Close off the free end of a 100 mm air cylinder. Air at up to 8 bar fills the space behind the piston, which itself never leaves the cylinder.

The cylinder's end face is the datum, with sizes from the bore's centre:
- Its mouth is 101.5 mm across. An O-ring of 103 x 2 mm seals on the face round it.
- Four M8 threads, 20 mm deep, lie at 84 x 94 mm.
- The face is 98 x 112 mm, with a 110 mm round on the bore's centre and pads that reach 66 mm up, 66 mm down and 60 mm to one side. A plugged air channel ends in it, 41.5 mm across and 38 mm down, on the side of that 60 mm pad; keep it covered.

There is room for 150 mm beyond the face. The plant rooms are hosed down, and one fitter carries the complete valve. At 3,000 a year, tooling has to pay back within two years.

The pressure sets the screws and the end wall. On the 106.5 mm seal recess, 0.8 × π × 53.25² = 7.1 kN, or 1.8 kN for each of four M8 screws.

A356 from a gravity die suits 3,000 a year: the die costs less than one for pressure casting, and the metal is light. The cap is used as cast apart from its turned face, then powder coated with the seal's seat masked.

- **Flange:** 13 mm thick where the screws pull. The pads that only continue the cylinder's outline are 7 mm. It covers the plugged channel.
- **Seal:** a recess 1.5 mm deep squeezes the 2 mm O-ring by 25%.
- **Dome:** 69 mm long, with walls of about 5 mm that lean inward as draft. The notch at the closed end thins the wall to 3.2 mm over a width of 16 mm; the hoop stress there is 0.8 × 47.3 / 3.2 = 12 MPa. The flat end is 5 mm thick: 0.75 × 0.8 × 47² / 5² = 53 MPa, below the yield of A356 as cast.
- **Screw holes:** cored from 8.6 to 9.8 mm, so they need no drilling.

The part in build123d (millimetres):

```python
"""End cap."""

from build123d import *

CUT = Mode.SUBTRACT
HALF_H = 66
BARREL_R = 55
SHOULDER_Y = 49
SHOULDER_Z = 56
TOP_RAIL = 23
FOOT_RAIL = 43.5
PAD_Y = 60
PAD_TOP = -10
TIE_Y = 42
TIE_Z = 47
BORE_R = 50
CAP_L, CAP_T, TAB_T, CAP_END_R, CAP_SEAL_R, CAP_SEAL_H = 69, 13, 7, 51.5, 53.25, 1.5
CAP_NOTCH_ANGLE, CAP_NOTCH_R, CAP_NOTCH_W, CAP_NOTCH_L = 29, 50.5, 16, 11


def outline(corners, plane=Plane.XY):
    """A face from corners (u, v), or (u, v, radius) where they are rounded."""
    anticlockwise = sum(a[0] * b[1] - a[1] * b[0] for a, b in zip(corners, corners[1:] + corners[:1])) > 0
    with BuildSketch(plane) as face:
        Polygon(*[c[:2] for c in corners][::1 if anticlockwise else -1], align=None)
        for u, v, radius in (c for c in corners if len(c) == 3):
            fillet(face.vertices().sort_by_distance((u, v, 0))[0], radius)
    return face.sketch


def turned(profile, at=Location(), mode=Mode.ADD):
    """Revolves corners (radius, height) about the Z of a place."""
    add(at * revolve(outline(profile, Plane.XZ), Axis.Z, mode=Mode.PRIVATE), mode=mode)


def rod(d, z0, z1, at=Location(), mode=Mode.ADD):
    turned([(0, z0), (d / 2, z0), (d / 2, z1), (0, z1)], at, mode)


def corners(u, v):
    return [(u, v), (-u, v), (-u, -v), (u, -v)]


TOP_TAB = [(-TOP_RAIL - 1, SHOULDER_Z - 4), (TOP_RAIL + 1, SHOULDER_Z - 4), (TOP_RAIL, HALF_H, 1.5), (-TOP_RAIL, HALF_H, 1.5)]
FOOT_TAB = [(-FOOT_RAIL, -HALF_H, 1), (FOOT_RAIL, -HALF_H, 1), (FOOT_RAIL, 2 - SHOULDER_Z), (-FOOT_RAIL, 2 - SHOULDER_Z)]
PAD_TAB = [(-PAD_Y, -SHOULDER_Z, 1), (2 - SHOULDER_Y, -SHOULDER_Z), (2 - SHOULDER_Y, PAD_TOP + 3), (-PAD_Y, PAD_TOP, 1)]
TIES = corners(TIE_Y, TIE_Z)


def cap_shell(length, side, inside=BORE_R):
    """Flange, tabs and barrel; side is the sign of X opposite the 60 mm pad."""
    with BuildPart() as shell:
        with BuildSketch():
            RectangleRounded(2 * SHOULDER_Y, 2 * SHOULDER_Z, 1.5)
        extrude(amount=CAP_T, taper=1.5)
        for tab in (TOP_TAB, FOOT_TAB, PAD_TAB):
            extrude(outline([(side * u, *rest) for u, *rest in tab]), TAB_T, taper=1.5)
        turned([(0, 0), (BARREL_R + 0.3, 0), (CAP_END_R, length, 4), (0, length)])
        fillet(shell.edges(Select.NEW).filter_by_position(Axis.Z, 1, CAP_T + 1), 1.5)
        turned([(0, 0), (inside, 0), (inside - 3, length - 5, 3), (0, length - 5)], mode=CUT)
        with BuildSketch(Plane.XY.offset(length - CAP_NOTCH_L)):
            with PolarLocations(CAP_NOTCH_R + 5, 1, 270 - side * (90 - CAP_NOTCH_ANGLE)):
                Rectangle(10, CAP_NOTCH_W)
        extrude(amount=CAP_NOTCH_L, taper=-2, mode=CUT)
        for u, v in TIES:
            turned([(0, 0), (4.3, 0), (4.9, CAP_T), (0, CAP_T)], Pos(u, v), CUT)
    return shell.part


with BuildPart() as cap:
    add(cap_shell(CAP_L, -1))
    rod(2 * CAP_SEAL_R, 0, CAP_SEAL_H, mode=CUT)

result = cap.part
```
